In a sweeping machine, a roller throws litter rearward and up into a bin. Something has to guide the litter from the floor onto the bin's ledge.

Taking y rearward from the roller's axis and z from the floor:

1. The roller's axis is at z 34 and its bristles reach a radius of 35 mm. Don't touch them.
2. The ledge is aluminium. Its front face is at y 36.5, from z 8.5 to 16, and its flat underside runs rearward from there.
3. Start as near the floor as possible without dragging on level ground.
4. Yield when it meets a raised tile edge, and recover.
5. The space between the end plates is 390 mm wide.
6. It meets grit, water and mild detergent. 2,000 a year.

It must be a ramp that bends, so I choose EPDM, which tolerates water and detergent. The section is the same along its length: an extruded profile, cut to 386 mm, leaves 2 mm free at each end plate.

The ramp starts 0.6 mm above the floor at y 21.5 and climbs at about 35 degrees. It thickens from 1.7 mm near the tip to 3.4 mm at the root, so the tip gives first. It stays more than 4 mm outside the bristles' circle.

At the root the profile wraps the ledge's corner: 9 mm under it and 7.5 mm up its face. The two glued faces resist peeling when litter or a tile edge pushes the ramp back. The upper edge ends flush with the ledge at z 16, so litter meets no step.

The model, in build123d:

```python
"""Bin lip. The floor is z = 0, y runs rearward, and the roller's axis lies at y = -108."""

from build123d import *

DECK_X = 195
BAY_Y = (-69, -18)
BAY_Z = (11, 120)


def outline(points, radius=0, both=False):
    """A flat outline with rounded corners; with both, the points are one half of it."""
    points = [*points, *((-x, y) for x, y in points[::-1] if x)] if both else points
    turning = sum(a[0] * b[1] - a[1] * b[0] for a, b in zip(points, [*points[1:], points[0]]))
    face = Face(Wire.make_polygon(points if turning > 0 else points[::-1]))
    return face.fillet_2d(radius, face.vertices()) if radius else face


LEDGE_T = 2.5
LEDGE_LIP = 5


def bin_lip_section():
    """A rubber ramp from the floor, round the front edge of the bin's ledge."""
    y, z, top = BAY_Y[0] - LEDGE_T, BAY_Z[0] - LEDGE_T, BAY_Z[0] + LEDGE_LIP
    return [(y - 15, 0.6), (y - 12, 0.6), (y - 1, z - 2), (y + 9, z - 2), (y + 9, z), (y, z), (y, top), (y - 1.5, top), (y - 2.5, z + 1)]


BIN_LIP_X = DECK_X - 2

with BuildPart() as lip:
    with BuildSketch(Plane.YZ):
        add(outline(bin_lip_section()))
    extrude(amount=BIN_LIP_X, both=True)

result = lip.part
```
